An objective turret on a microscope turns by hand on 56 steel balls of 2.5 mm, and needs a fixed lower race on a sloping support. Taking the turret's axis and the support's face as zero, the balls run on a 54 mm circle with their centres 4.4 mm up; the turret's underside is 4.8 mm up, with a skirt of 58 mm inside diameter that hangs down to 3 mm; a detent spring passes 28.9 mm from the axis; and a stud with an M3 thread on the axis holds the turret down with 20 N, or 22 N when its rim is levered up. A light bundle 14 mm wide crosses the support's face 13.2 mm from the axis and leans 18° away from it as it rises. The support has two M3 threads 22 mm apart, on a line square to the light's lean and centred 2 mm from the axis on the light's side. The yearly number is 1,000.

The race has to guide the turret sideways as well as carry it, so I use a 90° V groove that touches each ball on two flanks. The stud's pull is light, 20/56 = 0.36 N a ball, so I use plain brass; wear of the race is to be tested. It is turned from bar and blackened, because light passes through it.

The disc is 4 mm thick. That gives the stud a through thread and leaves 2.6 mm under the groove. At 57.2 mm across, it stands 0.4 mm inside the turret's skirt, which overlaps it by 1 mm and shields the balls. The lower edge is tapered to 54 mm.

The leaning bundle needs 14/cos 18° + 4 x tan 18° = 16 mm. An 18 mm hole, centred 14 mm from the axis, clears it and leaves 2.6 mm to the groove.

Two M3 screws hold the disc. They are countersunk, as the turret turns only 0.8 mm above.

The part in build123d (millimetres):

```python
"""Turret seat. z is the turret's axis; the support's face lies at z = -14.8, and the light passes on the -x side."""

from math import sqrt
from build123d import *

CUT = Mode.SUBTRACT
UP = Rot(0, 0, 0)
CLEAR = {2: 2.4, 2.5: 2.9, 3: 3.4, 4: 4.5}


def spots(xs, ys, zs, facing=UP):
    """Places on a grid, each with its z pointing out of the work."""
    return [Pos(x, y, z) * facing for x in xs for y in ys for z in zs]


def sunk(places, depth):
    return [p * Pos(0, 0, -depth) for p in places]


RACE_R = 27
RACE_Z = -10.4
BALL = 2.5
SEAT_Z = -14.8
SEAT_SCREWS = spots([-2], (-11, 11), [RACE_Z - 0.4])


def turned(*profile, at=UP, mode=Mode.ADD):
    """A revolved outline of (d, z), or (d, z, corner radius)."""
    with BuildSketch(Plane(at * Plane.XZ.location)) as outline:
        Polygon(*[(d / 2, z) for d, z, *_ in profile], align=None)
        for d, z, r in (corner for corner in profile if len(corner) == 3):
            fillet(outline.vertices().sort_by_distance((d / 2, z))[0], r)
    revolve(outline.sketch, Axis.Z.located(at), mode=mode)


def holes(places, d, depth, above=0):
    with Locations(*sunk(places, (depth - above) / 2)):
        Cylinder(d / 2, depth + above, mode=CUT)


def countersunk(places, d, depth):
    with Locations(*places):
        CounterSinkHole(CLEAR[d] / 2, 1.12 * d, depth, 90)


def race():
    """The V groove that the turret's balls run in; the upper half of this square cut passes above the disc."""
    v = BALL / sqrt(2)
    turned((2 * (RACE_R - v), RACE_Z), (2 * RACE_R, RACE_Z - v), (2 * (RACE_R + v), RACE_Z), (2 * RACE_R, RACE_Z + v), mode=CUT)


with BuildPart() as seat:
    turned((3, SEAT_Z), (54, SEAT_Z), (57.2, SEAT_Z + 2), (57.2, RACE_Z - 0.4), (3, RACE_Z - 0.4))
    race()
    holes([Pos(-14, 0, RACE_Z)], 18, 6)
    countersunk(SEAT_SCREWS, 3, 5)

result = seat.part
```
